An encoder with its own bearings rides on the end of a motor shaft, and this part ties its body to the motor's rear shield: the body must not turn, yet must follow the shaft as it shifts by about 0.1 mm along its axis when the motor warms. The shield's flat face has M3 threads at radius 27 mm, at 0° and 180°, inside a rim of 31 mm radius; the encoder's two pads lie 4.3 mm above that face, with M2.5 threads at radius 15, at 90° and 270°, round a central boss 22 mm across. After assembly the body's angle must still be adjustable by at least 10° each way, and the volume is 30,000 a year.

Stiff one way and soft the other means thin strip, used on edge and on the flat. The plate is 0.3 mm stainless 304, stamped and bent: a ring, 37 mm outside and 23 mm inside, on two legs.

The legs stand 6.4 mm wide along the turning direction, so torque loads them in their own plane. The encoder's screws sit on the ring a quarter turn from the legs. Movement along the shaft therefore only bends the flat ring between them.

The ring stands 4 mm above the shield, which leaves room beneath for the encoder's screw heads. Its 23 mm hole clears the boss.

The feet spread into arcs with slots 3.4 mm wide round the M3 screws. They let the encoder turn 15° each way before it is clamped, and end at radius 30.2, inside the rim.

The part in CadQuery (millimetres):

```python
"""Spring plate. Stainless ring on two bent legs: stiff against turning, soft along the shaft. Its slotted feet set the commutation angle."""

from math import cos, radians, sin
import cadquery as cq

CLEAR = {2.5: 2.9, 3: 3.4, 4: 4.5}
BOSS_R = 27
ENCODER_SCREW_R = 15
PLATE_T, PLATE_OD, PLATE_ID, PLATE_RISE = 0.3, 37, 23, 4
LEG_W, LEG_AT, PLATE_BEND_R = 6.4, 21, 0.6
TRIM = 15  # the feet's arc slots turn the encoder so far each way: 60 degrees electrical
top, t, end = PLATE_RISE + PLATE_T, PLATE_T, BOSS_R + LEG_W


def polar(r, angle):
    return (r * cos(radians(angle)), r * sin(radians(angle)))


ENCODER_SCREWS = [polar(ENCODER_SCREW_R, 90), polar(ENCODER_SCREW_R, 270)]


def foot_arcs(width):
    """An arc on the screws' circle at each foot."""
    inner, outer = BOSS_R - width / 2, BOSS_R + width / 2
    return (
        cq.Workplane("XY")
        .moveTo(*polar(inner, -TRIM))
        .threePointArc((inner, 0), polar(inner, TRIM))
        .tangentArcPoint(polar(outer, TRIM), relative=False)
        .threePointArc((outer, 0), polar(outer, -TRIM))
        .tangentArcPoint(polar(inner, -TRIM), relative=False)
        .close()
        .extrude(top)
        .mirror("YZ", union=True)
    )


def spring_plate_plan():
    return (
        cq.Workplane("XY")
        .circle(PLATE_OD / 2)
        .extrude(top)
        .union(cq.Workplane("XY").rect(2 * BOSS_R, LEG_W).extrude(top))
        .union(foot_arcs(LEG_W))
        .edges("|Z")
        .filter(lambda e: abs(abs(e.Center().y) - LEG_W / 2) < 0.01)
        .fillet(1)
    )


half = [(LEG_AT, PLATE_RISE), (LEG_AT, 0), (end, 0), (end, t), (LEG_AT + t, t), (LEG_AT + t, top)]
plate = (
    cq.Workplane("XZ")
    .polyline(half + [(-x, z) for x, z in reversed(half)])
    .close()
    .extrude(PLATE_OD, both=True)
)
for corners, r in (([half[0], half[4]], PLATE_BEND_R), ([half[1], half[5]], PLATE_BEND_R + t)):
    plate = (
        plate.edges("|Y")
        .filter(
            lambda e: any(
                abs(abs(e.Center().x) - x) < 0.001 and abs(e.Center().z - z) < 0.001
                for x, z in corners
            )
        )
        .fillet(r)
    )

holes = (
    cq.Workplane("XY")
    .circle(PLATE_ID / 2)
    .pushPoints(ENCODER_SCREWS)
    .circle(CLEAR[2.5] / 2)
    .extrude(top)
)

result = plate.intersect(spring_plate_plan()).cut(foot_arcs(CLEAR[3])).cut(holes)
```
